In a walking toy's gearbox, this part carries the drive from one pinion to the output wheel. Heights z are along its shaft, from the gearbox's datum.

- It turns freely on a fixed 2 mm steel shaft, between thrust faces at z -1.45 and 9.70.
- Driven by a pinion of 10 teeth, module 0.5, 20°, shift +0.4, at z 6.15 to 9.70 and 11.6 mm away. Reduction 3.6.
- Drives a wheel of 36 teeth, module 0.5, shift -0.4, at z -0.40 to 2.20, 11.6 mm away on the other side. Reduction 3.6 again.
- The output shaft carries a clutch of 5.5 mm radius up to z 4.4 and a clip of 3 mm radius up to z 5.0. Above that it is bare, 3.5 mm across its corners.
- A plate ending at z 6.0 leaves a hole 7.6 mm across round this part's shaft.
- The output wheel's clutch slips at 60 mN m. This part runs at about 256 rpm, greased.
- 100,000 a year.

Both ratios of 3.6 with these mates mean a 36-tooth wheel and a 10-tooth pinion, made as one piece so that no joint carries the torque. Moulded acetal runs well on steel and needs no tooth cutting.

The wheel, 18.7 mm across, overlaps the output shaft's clutch and clip. It therefore sits at z 6.7 to 9.3, above both, and passes the bare shaft by about 0.5 mm. The pinion lies at z -1.3 to 2.9, wider than its mate at both ends. A plain neck under 6.7 mm across joins the two through the plate's hole.

The pinion has a shift of +0.4, which keeps 10 teeth almost free of undercut; the wheel has -0.4. At clutch slip the pinion carries 60/3.6 = 16.7 mN m, or 6.7 N at its 2.5 mm pitch radius.

The bore is 2.1 mm, and each end has 0.15 mm of play. The wheel's web is dished to 1.5 mm.

The model, in build123d:

```python
"""Second gear."""

import math
from build123d import *

Z = Vector(0, 0, 1)
RIB_DRAFT = 0.6
PLAY = 0.1
MODULE = 0.5
PINION_W = 4.2
STAGES = ((8, 32), (10, 36), (10, 36))  # pinion and wheel, from the motor down: 51.84 to 1
SHIFT = 0.4  # profile shift of the pinions; the wheels give it back
MOTOR_FRONT = 4.5
MOTOR_SHAFT = (1.5, 8.6)
SHAFT_D = 2
CASE_SPLIT = 6
WHEEL_W = 2.6


def slope(degrees):
    return math.tan(math.radians(degrees))


def turned(at, way, *profile):
    """A solid of revolution from its (radius, distance) pairs along the way."""
    at, out = Vector(at), way.cross(Vector(3, 5, 7)).normalized()
    points = [at + out * r + way * s for r, s in ((0, profile[0][1]), *profile, (0, profile[-1][1]))]
    return Solid.revolve(Face(Wire.make_polygon(points)), 360, Axis(at, way))


def peg(at, way, d, start, end, draft=RIB_DRAFT):
    """A round post or hole that is d across at its end and widens toward its start."""
    return turned(at, way, (d / 2 + abs(end - start) * slope(draft), start), (d / 2, end))


def dowel_hole(at, way, d=2, depth=4, draft=0.0):
    return turned(at, way, (d / 2 + 0.4, -0.1), (d / 2, 0.3), (d / 2 - depth * slope(draft), depth))


SECOND_WHEEL_Z = CASE_SPLIT + 0.7
COVER_STEPS = (SECOND_WHEEL_Z + WHEEL_W + 0.4, MOTOR_FRONT + MOTOR_SHAFT[1] + 0.4)  # two inner faces of the gearbox's housing; the first is this part's upper thrust face


def tip_radius(teeth):
    return MODULE * (teeth / 2 + (0.95 + SHIFT if teeth < 17 else 1.1 - SHIFT))


def gear_face(teeth):
    """Involute teeth, 20 degrees, the first on the x axis."""
    shift, pressure = SHIFT if teeth < 17 else -SHIFT, math.radians(20)
    pitch, tip = MODULE * teeth / 2, tip_radius(teeth)
    base, root = pitch * math.cos(pressure), pitch - MODULE * (1.25 - shift)
    involute = lambda a: math.tan(a) - a
    width = lambda r: (math.pi / 2 + 2 * shift * math.tan(pressure)) / teeth + involute(pressure) - involute(math.acos(min(base / r, 1)))
    radii = [max(base, root) + (tip - max(base, root)) * f for f in (0, 0.15, 0.4, 0.7, 1)]
    at = lambda r, a: Vector(r * math.cos(a), r * math.sin(a))
    edges = []
    for k in range(teeth):
        a, step = 2 * math.pi * k / teeth, 2 * math.pi / teeth
        rise, fall = ([at(r, a + s * width(r)) for r in radii] for s in (-1, 1))
        edges += [Edge.make_spline(rise), Edge.make_line(rise[-1], fall[-1]), Edge.make_spline(fall[::-1]),
                  Edge.make_three_point_arc(fall[0], at(root - 0.05, a + step / 2), at(radii[0], a + step - width(radii[0])))]
    return Face(Wire(edges))


def teeth_on(teeth, start, end):
    return Solid.extrude(gear_face(teeth).moved(Location((0, 0, start))), (0, 0, end - start))


wheel = STAGES[1][1]
wheel_z = SECOND_WHEEL_Z
pinion = STAGES[2][0]
start = SECOND_WHEEL_Z - 8
end = COVER_STEPS[0] - 0.15

top = wheel_z + WHEEL_W
with BuildPart() as gear:
    add(teeth_on(wheel, wheel_z, top))
    with BuildSketch(Plane.XY.offset(top)):
        Circle(tip_radius(wheel) - 2.5)
        Circle(2.3, mode=Mode.SUBTRACT)
    extrude(amount=-1.1, mode=Mode.SUBTRACT)
    add(teeth_on(pinion, start, min(start + PINION_W, wheel_z)))
    if start + PINION_W < wheel_z:
        add(peg((0, 0, 0), Z, 2 * tip_radius(pinion) + 0.2, wheel_z, start + PINION_W, 1))
    add(turned((0, 0, 0), Z, (1.9, top - 0.5), (1.8, end)))
    add(dowel_hole((0, 0, start), Z, SHAFT_D + PLAY, 15), mode=Mode.SUBTRACT)

result = gear.part
```
